A link is needed for the little finger of a hand exoskeleton, clipped over the gloved finger between two hinges 20.5 mm apart, the front one bending from 0° to 105° with both stops in this link. From the rear hinge axis, x forward and z up, the finger's back is at z 8.2 and its width grows from 18 to 19.4 mm; the link behind has clips with inner faces 20.9 mm apart, the link ahead has leaves 21.8 mm wide outside, and a tapped steel sleeve with a 2.78 mm knurl and a 3.6 × 0.3 mm flange sits in each rear hinge eye; a 2.37 mm linkage pin ends at x 5.5, z 20, a 3.97 mm sensor shaft with a crank crosses at x 17.8, z 12.5, and a 12 × 5 × 0.5 mm hook tape holds the link to the glove. The front clips turn on 2.37 mm sleeves, whose screws have 3.2 × 0.4 mm heads. A cover with walls 13.6 mm apart inside comes down to z 11.6 and snaps in with a barb 3 mm long on each side, at x 12.15 and z 12.4 to 14. Under it, a 9.6 × 5.8 × 0.8 mm encoder board faces the shaft's end, and a flex 1.4 mm wide runs along the link and loops beside the crank. Each of the 300 a year sees sweat and 5 N sideways at the fingertip, 63 mm ahead.

Hinges, linkage pin and sensor shaft must keep their places to each other, so one sintered PA12 piece carries them all, with reamed holes.

- **Rear:** leaves 1.2 mm thick run inside the clips behind with 0.25 mm to spare. Their 2.7 mm holes let the sleeves' knurls bite. The side load gives 5 × 63 / 19.2 = 16 N a leaf, about 7 MPa at the hole.
- **Front:** clips 1.25 mm thick stand 0.25 mm outside the next leaves.
- **Top:** a post 1.2 mm thick takes the linkage pin in a 2.4 mm hole, and a boss 3.95 mm long carries the shaft.
- **Stops:** a block 12 mm above the axis meets the next link when the finger is straight. At 105° the crank lands flat on a face of the frame.
- **Underside:** the tape lies in a recess 0.4 mm deep, so its hooks stand 0.1 mm proud and reach the glove.

The model, in FreeCAD:

```python
"""Little first frame."""

import math
import FreeCAD as App
import Part
from FreeCAD import Vector

SEAM = 2.7  # from a bend axis to where two saddles meet
GAP = 0.2  # between pieces that pass each other
FINGER = 8.2  # from a bend axis up to the back of the gloved finger
LITTLE_HALVES = (9, 9.7, 9.7)
LEAF, LEAF_GAP, CLIP = 1.2, 0.25, 1.25  # a hinge is half-lapped: inner leaf, gap and outer clip
CLIP_R, LEAF_LOW, WEB_L = 2.45, -2.2, 5  # their round ends; the leaf's lower edge, and the length of the web that carries it
SPINE_HALF, SPINE_LOW, DECK, SHELF = 9, 7, 10.2, 11.6  # the saddle's side edge, its top, the cover's seat
RAIL_IN, RAIL_OUT, RAIL_TOP = 5.7, 6.6, 15.2  # the walls that carry the cover
CATCH_L = 3
CATCH_LOW = 12.4
CATCH_HIGH = 14
HOOK_X, HOOK, HOOK_SINK = 10, (12, 5, 0.5), 0.4  # hook tape that keeps a saddle on the glove's nap
COVER_HALF = 7.7
CRANK_AT, LUG_AT = (-2.7, 12.5), (5.5, 20)  # the crank's shaft in the link behind a joint; the coupler's pin in the link ahead
CRANK_L = 12.5
COUPLER_L = 21
CRANK_W = 3
BAR_T = 1.2
EYE_R = 2
CRANK_R = 2.4
SIDES, LANES_MID = (-1, 1, -1), 0.45  # the crank's side at each joint; lanes count from a plane just off the link's middle toward that side
COUPLER_LANE = GAP / 2
CRANK_LANE = COUPLER_LANE + BAR_T + GAP  # the lug stands in it too
BOSS_R, BOSS_L, END_PLAY, LUG_FOOT, STOP_LOW = 3, 3.95, 0.1, 4, 12  # the crank's bearing; the lug's gusset; lower edge of the stop of the straight finger
JOURNAL = 4
COLLAR_T = 0.4
PIN_BORE = 2.4
SLEEVE_SEAT = 2.7
SLEEVE_FLANGE_D = 3.6
SLEEVE_FLANGE_T = 0.3
WAFER_HEAD_D = 3.2
WAFER_HEAD_T = 0.4
AIR_GAP, CHIP_T = 0.5, 0.9  # from the shaft's end, which holds a magnet, to the encoder's chip, and the chip's height
SENSOR_FRONT = 3.4
SENSOR_REAR = 6.2
SENSOR_W = 5.8
SENSOR_T = 0.8
BUS_W = 1.4
TROUGH_WALL = 0.8
BUS_LANE = 4.3
TROUGH_X = (-9, 1.9)
FINGER_TRAVEL = (90, 105, 85)
LITTLE_LINKS = (20.5, 18)


def outline(*corners):
    """A face through corners (x, y) or (x, y, radius)."""
    points = [Vector(c[0], c[1], 0) for c in corners]
    starts, ends, arcs = [], [], []
    for i, c in enumerate(corners):
        p = points[i]
        if len(c) == 2:
            starts.append(p)
            ends.append(p)
            arcs.append(None)
            continue
        radius = c[2]
        back = (points[i - 1] - p).normalize()
        ahead = (points[(i + 1) % len(points)] - p).normalize()
        half_angle = back.getAngle(ahead) / 2
        reach = radius / math.tan(half_angle)
        middle = p + (back + ahead).normalize() * (radius / math.sin(half_angle) - radius)
        starts.append(p + back * reach)
        ends.append(p + ahead * reach)
        arcs.append(Part.Arc(starts[i], middle, ends[i]).toShape())
    edges = []
    for i in range(len(points)):
        if arcs[i]:
            edges.append(arcs[i])
        edges.append(Part.LineSegment(ends[i], starts[(i + 1) % len(points)]).toShape())
    return Part.Face(Part.Wire(edges))


def disc(x, y, radius):
    return Part.Face(Part.Wire(Part.Circle(Vector(x, y, 0), Vector(0, 0, 1), radius).toShape()))


def across(face, y0, y1):
    """Extrudes a side view from y0 to y1."""
    face = face.rotated(Vector(0, 0, 0), Vector(1, 0, 0), 90).translated(Vector(0, y0, 0))
    return face.extrude(Vector(0, y1 - y0, 0))


def upright(face, z0, z1):
    """Extrudes a plan from z0 to z1."""
    return face.translated(Vector(0, 0, z0)).extrude(Vector(0, 0, z1 - z0))


def block(x0, x1, y0, y1, z0, z1):
    return Part.makeBox(abs(x1 - x0), abs(y1 - y0), z1 - z0, Vector(min(x0, x1), min(y0, y1), z0))


def polar(radius, angle, centre=(0, 0)):
    return centre[0] + radius * math.cos(math.radians(angle)), centre[1] + radius * math.sin(math.radians(angle))


def linkage(bend):
    """At that bend: the crank's angle, in the side view of the link behind the joint."""
    lug = polar(math.hypot(*LUG_AT), math.degrees(math.atan2(LUG_AT[1], LUG_AT[0])) - bend)
    span = math.dist(lug, CRANK_AT)
    return math.degrees(math.atan2(lug[1] - CRANK_AT[1], lug[0] - CRANK_AT[0]) + math.acos((CRANK_L**2 + span**2 - COUPLER_L**2) / (2 * CRANK_L * span)))


def lane(side, distance):
    """Y of a lane of the linkage whose crank lies on that side."""
    return LANES_MID + side * distance


def in_lanes(face, side, start, end):
    return across(face, lane(side, start), lane(side, end))


BOSS_LANES = CRANK_LANE - END_PLAY, CRANK_LANE - END_PLAY - BOSS_L
MAGNET_LANE = BOSS_LANES[1] - END_PLAY - COLLAR_T
SENSOR_LANE = MAGNET_LANE - AIR_GAP - CHIP_T - SENSOR_T  # the back of the encoder board
LUG_WEB = LUG_AT[0] - EYE_R, LUG_AT[0] - EYE_R + 1
TROUGH_LANES = BUS_LANE - BUS_W / 2 - GAP, RAIL_IN - LANES_MID, RAIL_OUT - LANES_MID  # its open side, and both faces of its wall


def clip_faces(half):
    """Inside and outside of a clip, from the finger's middle."""
    return half + LEAF + LEAF_GAP, half + LEAF + LEAF_GAP + CLIP


def arch_section(half, x):
    """End view of the arch over a finger, as a wire at x."""
    outer = clip_faces(half)[1]
    face = outline(
        (outer, -4), (outer, DECK, DECK - 0.6), (-outer, DECK, DECK - 0.6), (-outer, -4),
        (-half, -4), (-half, FINGER, FINGER - 0.1), (half, FINGER, FINGER - 0.1), (half, -4),
    )
    return face.OuterWire.rotated(Vector(0, 0, 0), Vector(1, 1, 1), 120).translated(Vector(x, 0, 0))


def make_saddle(start, length, half, rear_half):
    """The saddle with its clips in front, and with pointed webs behind."""
    inner, outer = clip_faces(half)
    front, back, waist = length + CLIP_R, length - CLIP_R, start + WEB_L
    sections = [arch_section(width, x) for x, width in ((start, rear_half), (waist, rear_half), (back, half), (front, half))]
    saddle = Part.makeLoft(sections, True, True)
    saddle = saddle.fuse(block(start, front, -COVER_HALF + 0.3, COVER_HALF - 0.3, FINGER, DECK))
    saddle = saddle.cut(block(back, front, -inner, inner, -4, CLIP_R + LEAF_GAP))
    rear = (start, LEAF_LOW), (start + 2, -0.6), (waist, SPINE_LOW, 3)
    profile = across(outline((start, DECK), *rear, (back, SPINE_LOW, 2), (back, 0), (front, 0), (front, DECK)), -2 * outer, 2 * outer)
    profile = profile.fuse(across(disc(length, 0, CLIP_R), -2 * outer, 2 * outer)).removeSplitter()
    saddle = saddle.common(profile)
    for side in (1, -1):
        saddle = saddle.cut(across(disc(length, 0, WAFER_HEAD_D / 2 + GAP / 2), side * (outer - WAFER_HEAD_T - END_PLAY / 2), side * (outer + 1)))
    return saddle.cut(across(disc(length, 0, PIN_BORE / 2), -outer, outer))


def add_leaves(frame, half):
    """The inner hinge leaves, which lie under the clips of the link behind and hold the sleeves."""
    for side in (1, -1):
        near, far = side * half, side * (half + LEAF)
        leaf = block(0, SEAM, near, far, LEAF_LOW, CLIP_R).fuse(across(disc(0, 0, CLIP_R), near, far))
        leaf = leaf.cut(across(disc(0, 0, SLEEVE_SEAT / 2), near, far))
        leaf = leaf.cut(across(disc(0, 0, SLEEVE_FLANGE_D / 2 + GAP / 2), near, side * (half + SLEEVE_FLANGE_T)))
        frame = frame.fuse(leaf.removeSplitter())
    return frame


def add_lug(frame, side):
    """The post that takes the coupler of the joint behind, the block on which the straight finger stops, and a web that holds the flex down on the deck."""
    x, z = LUG_AT
    lanes = CRANK_LANE, CRANK_LANE + BAR_T
    post = in_lanes(outline((SEAM + LEAF_GAP, DECK - 1), (x + LUG_FOOT, DECK - 1), (x + EYE_R, z), (x - EYE_R, z)), side, *lanes)
    post = post.fuse(in_lanes(disc(x, z, EYE_R), side, *lanes)).cut(in_lanes(disc(x, z, PIN_BORE / 2), side, *lanes))
    frame = frame.fuse(post.removeSplitter())
    frame = frame.fuse(in_lanes(outline((SEAM, DECK - 1), (x + EYE_R, DECK - 1), (x, RAIL_TOP), (SEAM, RAIL_TOP)), side, COUPLER_LANE, CRANK_LANE))
    frame = frame.fuse(block(*LUG_WEB, lane(side, CRANK_LANE + BAR_T), side * RAIL_IN, DECK - 1, RAIL_TOP))
    return frame.cut(block(SEAM, LUG_WEB[1], lane(side, TROUGH_LANES[0]), lane(side, TROUGH_LANES[1]), DECK, DECK + TROUGH_WALL))


def cut_catches(frame, catch, length=CATCH_L):
    for side in (1, -1):
        frame = frame.cut(block(catch - length / 2 - GAP, catch + length / 2 + GAP, side * RAIL_IN, side * (RAIL_OUT + 0.1), CATCH_LOW - GAP, CATCH_HIGH + GAP / 2))
    return frame


def add_rails(frame, start, end):
    """The walls that take the barbs of the cover."""
    for side in (1, -1):
        frame = frame.fuse(block(start, end, side * RAIL_IN, side * RAIL_OUT, DECK - 1, RAIL_TOP))
    return frame


def add_shelves(frame, start, end):
    for side in (1, -1):
        frame = frame.fuse(block(start, end, side * RAIL_IN, side * (COVER_HALF - 0.3), DECK - 1, SHELF))
    return frame


def rail_end(length):
    return length + CRANK_AT[0] - CRANK_R - LEAF_GAP


def add_boss(frame, length, side, travel):
    """The crank's bearing, with the stop of the straight finger, the face on which the crank lands when it is bent, and the seat of the encoder board."""
    x, z = shaft = length + CRANK_AT[0], CRANK_AT[1]
    last, front, outside = linkage(travel), length + CLIP_R, CRANK_LANE + BAR_T
    boss = in_lanes(outline((x - BOSS_R, DECK - 1), (x + BOSS_R, DECK - 1), (x + BOSS_R, z), (x - BOSS_R, z)), side, *BOSS_LANES)
    boss = boss.fuse(in_lanes(disc(x, z, BOSS_R), side, *BOSS_LANES))
    frame = frame.fuse(boss.removeSplitter())
    frame = frame.fuse(in_lanes(outline((x, DECK - 1), (front, DECK - 1), (front, STOP_LOW), (length + SEAM, STOP_LOW), (length + SEAM, RAIL_TOP), (x, RAIL_TOP)), side, COUPLER_LANE, BOSS_LANES[0]))
    frame = frame.fuse(in_lanes(outline((x, DECK - 1), (front, DECK - 1), (front, RAIL_TOP), (x, RAIL_TOP)), side, BOSS_LANES[0], outside))
    flank = polar(CRANK_W / 2, last - 90, shaft)
    frame = frame.cut(in_lanes(outline(shaft, flank, polar(10, last, flank), (x + 10, z + 10), (x, z + 10)), side, BOSS_LANES[0], outside + LEAF_GAP))
    for start, end in zip(BOSS_LANES, (TROUGH_LANES[0], -SPINE_HALF)):  # room for the crank's hub, and a straight way for the shaft
        frame = frame.cut(in_lanes(disc(x, z, CRANK_R + LEAF_GAP), side, start, end))
    frame = frame.cut(in_lanes(disc(x, z, JOURNAL / 2), side, *BOSS_LANES))
    frame = frame.fuse(block(x - SENSOR_REAR, rail_end(length), lane(side, SENSOR_LANE), -side * RAIL_OUT, DECK - 1, CATCH_LOW - GAP))
    return frame.cut(block(x - SENSOR_REAR - 0.1, x + SENSOR_FRONT + 0.1, lane(side, SENSOR_LANE), lane(side, SENSOR_LANE + SENSOR_T + 0.1), z - SENSOR_W / 2, z))


def add_trough(frame, length, side):
    """A wall and a lid beside the crank. The flex is fast to the lid's front edge, turns down in a loop and runs out along the deck; the loop rolls forward as the finger bends."""
    (start, end), (inner, wall, outer) = (length + x for x in TROUGH_X), TROUGH_LANES
    frame = frame.fuse(block(start, end, lane(side, wall), lane(side, outer), DECK - 1, RAIL_TOP))
    frame = frame.fuse(block(start, end, lane(side, inner), lane(side, outer), RAIL_TOP, RAIL_TOP + TROUGH_WALL))
    return frame.cut(in_lanes(disc(length + CRANK_AT[0], CRANK_AT[1], JOURNAL / 2), side, inner, SPINE_HALF))  # for the anvil under the crank


def catch_at(length):
    return min(length / 2 + SEAM, rail_end(length) - CATCH_L)


def rounded_box(length, width, radius):
    x, y = length / 2, width / 2
    return outline((-x, -y, radius), (x, -y, radius), (x, y, radius), (-x, y, radius))


number = 1
halves = LITTLE_HALVES
travels = FINGER_TRAVEL

length = LITTLE_LINKS[number - 1]
frame = make_saddle(SEAM, length, halves[number], halves[number - 1])
frame = add_leaves(frame, halves[number - 1])
frame = add_shelves(frame, SEAM + 1, rail_end(length))
frame = add_rails(frame, LUG_AT[0] - EYE_R, rail_end(length))
frame = add_trough(frame, length, SIDES[number])
frame = cut_catches(frame, catch_at(length))
frame = add_lug(frame, SIDES[number - 1])
frame = add_boss(frame, length, SIDES[number], travels[number])
tape = rounded_box(HOOK[0] + GAP, HOOK[1] + GAP, 1).translated(Vector(HOOK_X, 0, 0))
frame = frame.cut(upright(tape, 0, FINGER + HOOK_SINK))

result = frame.removeSplitter()
Part.show(result)
```
